200 a year: the body of a camera pod, one on either side of the robot's head. Datum: the middle of the pod, x across, y along, z up.

It houses a camera 60 wide, 64 high and 108 long, which is mounted from the front. Plates of 102 × 163 close both ends, on gaskets that leave 267.2 between them. Each is held by six M3 screws at x ±46, z 0 and ±76.5.

A tilt hub, 70 across, bolts to the side towards the head: pilot 24, four M4 screws on a 54 circle at 45°, reaching 7 mm in, and a 4 mm dowel 29 from the centre, ahead of it on the left pod and behind it on the right. Leads enter through the pilot's bore. The full pod weighs about 3 kg, and the hub turns it with up to 10 N m. IP55 outdoors.

Milling a box 267 mm deep from solid would waste metal and time. At 53 m a year an extrusion die pays, and the profile brings its screw ports with it. So the tube is sawn from 6063-T6 profile, 100 × 161 mm outside, 1 mm inside the end plates all round.

The walls are 2.2 mm. Ports in the four corners and at mid-height thicken them where the M3 threads go, 10 mm deep at each end. The middle of the void stays free for the camera.

On the hub's side a band 47 mm high is 8.5 mm thick, so the M4 screws get their full 7 mm of thread. Of the 10 N m, each takes only about 93 N in shear. The 24 mm bore centres the hub, and a 4.1 mm hole takes the dowel. The section is the same from end to end, so the tube turned end for end serves the other side, where the dowel lies behind.

The part in FreeCAD (millimetres):

```python
"""Pod tube."""

import math
import FreeCAD as App
import Part
from FreeCAD import Vector

PITCH = {3: 0.5, 4: 0.7, 5: 0.8, 6: 1, 8: 1.25}
FOAM_GAP = 1.4
HUB_PCD = 54
HUB_PILOT = 24
HUB_DOWEL = [(0, -29)]
HUB_DOWEL_HOLE = 4.1
POD_X, POD_W, POD_H, POD_L, POD_PLATE, POD_STEP, POD_WALL = 166, 102, 163, 290, 10, 1, 2.2
POD_TUBE_L = POD_L - 2 * (POD_PLATE + FOAM_GAP)
POD_IN = POD_X - POD_W / 2 + POD_STEP
POD_SCREWS = [(x, z) for x in (-46, 46) for z in (-76.5, 0, 76.5)]
X = Vector(1, 0, 0)
Y = Vector(0, 1, 0)


def outline(points, y):
    """A closed face through (x, z) points at that y; a third number rounds that corner."""
    at = [Vector(p[0], y, p[1]) for p in points]
    corners = []
    for i, p in enumerate(points):
        radius = p[2] if len(p) > 2 else 0
        a, b = (at[i - 1] - at[i]).normalize(), (at[(i + 1) % len(at)] - at[i]).normalize()
        half = a.getAngle(b) / 2
        back = radius / math.tan(half)
        middle = at[i] + (a + b).normalize() * (radius / math.sin(half) - radius) if radius else None
        corners.append((at[i] + a * back, middle, at[i] + b * back))
    edges = []
    for (start, middle, end), (following, _, _) in zip(corners, corners[1:] + corners[:1]):
        if middle is not None:
            edges.append(Part.Arc(start, middle, end).toShape())
        if (following - end).Length > 1e-6:
            edges.append(Part.LineSegment(end, following).toShape())
    return Part.Face(Part.Wire(edges))


def rect(w, h, r=0, at=(0, 0)):
    return [(at[0] + a * w / 2, at[1] + b * h / 2, r) for a, b in ((-1, -1), (1, -1), (1, 1), (-1, 1))]


def polar(r, angle):
    return r * math.cos(math.radians(angle)), r * math.sin(math.radians(angle))


def circle_of(count, pcd, first=45):
    return [polar(pcd / 2, first + k * 360 / count) for k in range(count)]


def prism(points, start, end):
    """Extrudes an outline from start to end along Y."""
    return outline(points, start).extrude(Y * (end - start))


def drill(places, way, d, depth):
    """Cylinders that run from the places into the part, along way."""
    return [Part.makeCylinder(d / 2, depth, place, way) for place in places]


def tap(places, way, size, depth):
    """A blind thread; its core runs three pitches deeper."""
    return drill(places, way, size, depth) + drill(places, way, size - PITCH[size], depth + 3 * PITCH[size])


POD_OUTSIDE = rect(POD_W - 2 * POD_STEP, POD_H - 2 * POD_STEP, 4)


def pod_inside():
    """The void of the profile: ribs for six screws, and a thick band on the side of the hub."""
    x, z, port = POD_W / 2 - POD_STEP - POD_WALL, POD_H / 2 - POD_STEP - POD_WALL, 6.3
    half = [(x - port, 4.5, 1), (x, 4.5, 1), (x, z - port, 1), (x - port, z - port, 1), (x - port, z, 1),
            (port - x, z, 1), (port - x, z - port, 1), (-x, z - port, 1), (-x, 23.5, 1), (port - x, 23.5, 1)]
    return half + [(p[0], -p[1], p[2]) for p in reversed(half)]


def make_pod_tube():
    part = prism(POD_OUTSIDE, -POD_TUBE_L / 2, POD_TUBE_L / 2)
    part = part.cut(prism(pod_inside(), -POD_TUBE_L / 2, POD_TUBE_L / 2))
    holes = []
    for s in (-1, 1):
        holes += tap([Vector(x, s * POD_TUBE_L / 2, z) for x, z in POD_SCREWS], Y * -s, 3, 10)
    side = POD_IN - POD_X
    holes += drill([Vector(side, 0, 0)], X, HUB_PILOT, 10)
    holes += drill([Vector(side, y, z) for y, z in circle_of(4, HUB_PCD)], X, 4, 10)
    holes += drill([Vector(side, y, x) for x, y in HUB_DOWEL], X, HUB_DOWEL_HOLE, 10)
    return part.cut(holes).removeSplitter()


result = make_pod_tube()
Part.show(result)
```
